The hinge beside a patient's knee has two steel eyes, face to face. Design the pivot that joins them and turns a sensor. Measure from the plane midway between the eyes.

- Thigh eye: 12 mm bore to 8 mm out, then a recess of 19 mm diameter that ends at 11.5 mm. The pivot must turn with this eye.
- Calf eye, on the other side: a dry composite bush of 10 mm bore; its flange ends 9 mm out, in a similar recess.
- Between the eyes: a thrust washer, 1.5 mm thick, of 12.15 mm bore.
- The eyes must stay together with under 0.1 mm of end play, because the sling pulls them sideways.
- Sensor drive: a plastic disc lies 11 mm out on the thigh side. Its tongue is 2.37 mm wide and 2 mm high.
- Load: up to 2,200 N across the pivot when the end stops meet.
- No corrosion from cleaning; 3,000 a year.

Turned 303 stainless needs no plating, which would upset the fits. The pin has three diameters:

- A 15.5 mm head, 3 mm thick, sits in the thigh eye's recess and ends at the 11 mm that the disc needs.
- A knurled part, 12.04 mm across and 7 mm long, is pressed into the 12 mm bore, so the pin turns with the thigh.
- A 9.96 mm journal runs in the bush.

From the head's underside to the end it is turned 17.3 mm long, which leaves some to face off. The eyes, the washer and the flange take up 8 + 9 = 17 mm, but at nominal sizes only: the bush's flange alone may be 0.2 mm thin, and a fixed length of 17.08 mm would then leave 0.28 mm of play and miss the 0.1 mm. So each pin's end is faced to 0.05 mm more than the measured eyes, washer and flange of its hinge, and its edges are chamfered again to spare the bush's lining. A wide-headed M6 screw in the end then leaves 0.05 mm of play, and the faces take the sideways pull. The model below shows the pin as turned, before it is faced.

2,200 N about 5 mm from the journal's root gives some 131 MPa in the section weakened by the thread, which is under the 190 MPa that annealed 303 bears at least before it yields.

A slot across the head, 2.4 mm wide and deep, takes the disc's tongue with 0.03 mm to spare, so the sensor follows with little backlash.

The part in CadQuery (millimetres):

```python
"""Knee pin. z = 0 is the head's underside, 8 mm out on the thigh side; the head lies towards +z."""

import cadquery as cq

HEAD_BORE = 12
RECESS_Z = 8
LINER_T = 1
PIN_D, PIN_HEAD_D, PIN_HEAD_L, KNURL_L, KEY_W, KEY_DEPTH = 10, 15.5, 3, 7, 2.4, 2.4
PIN_TAP = 10
PIN_DRILL = 12.5
PIN_PLAY = 0.05  # so close that the faces, not the bore, bear the sling's inward pull
PIN_FACING = 0.25  # comes off the end at nominal sizes; each pin is faced to its measured hinge, and chamfered again
PIN_L = 2 * RECESS_Z + LINER_T + PIN_PLAY + PIN_FACING  # as turned


KNEE_PIN = [(PIN_D / 2 - 0.42, -PIN_L), (PIN_D / 2 - 0.02, 0.4 - PIN_L), (PIN_D / 2 - 0.02, -KNURL_L), (HEAD_BORE / 2 - 0.3, -KNURL_L), (HEAD_BORE / 2 + 0.02, 0.5 - KNURL_L), (HEAD_BORE / 2 + 0.02, 0), (PIN_HEAD_D / 2, 0)]

pin = (
    cq.Workplane("XZ")
    .polyline([(0, -PIN_L), *KNEE_PIN, (PIN_HEAD_D / 2, PIN_HEAD_L), (0, PIN_HEAD_L)])
    .close()
    .revolve(360, (0, 0, 0), (0, 1, 0))
    .faces(">Z")
    .edges()
    .chamfer(0.4)
)
for d, depth in ((5, PIN_DRILL), (6, PIN_TAP)):
    pin = pin.cut(cq.Workplane("XY", origin=(0, 0, -PIN_L)).circle(d / 2).extrude(depth))

# takes the sensor's drive key
key = cq.Workplane("XY", origin=(0, 0, PIN_HEAD_L - KEY_DEPTH)).box(
    2 * PIN_HEAD_D, KEY_W, KEY_DEPTH, centered=(True, True, False)
)

result = pin.cut(key)
```
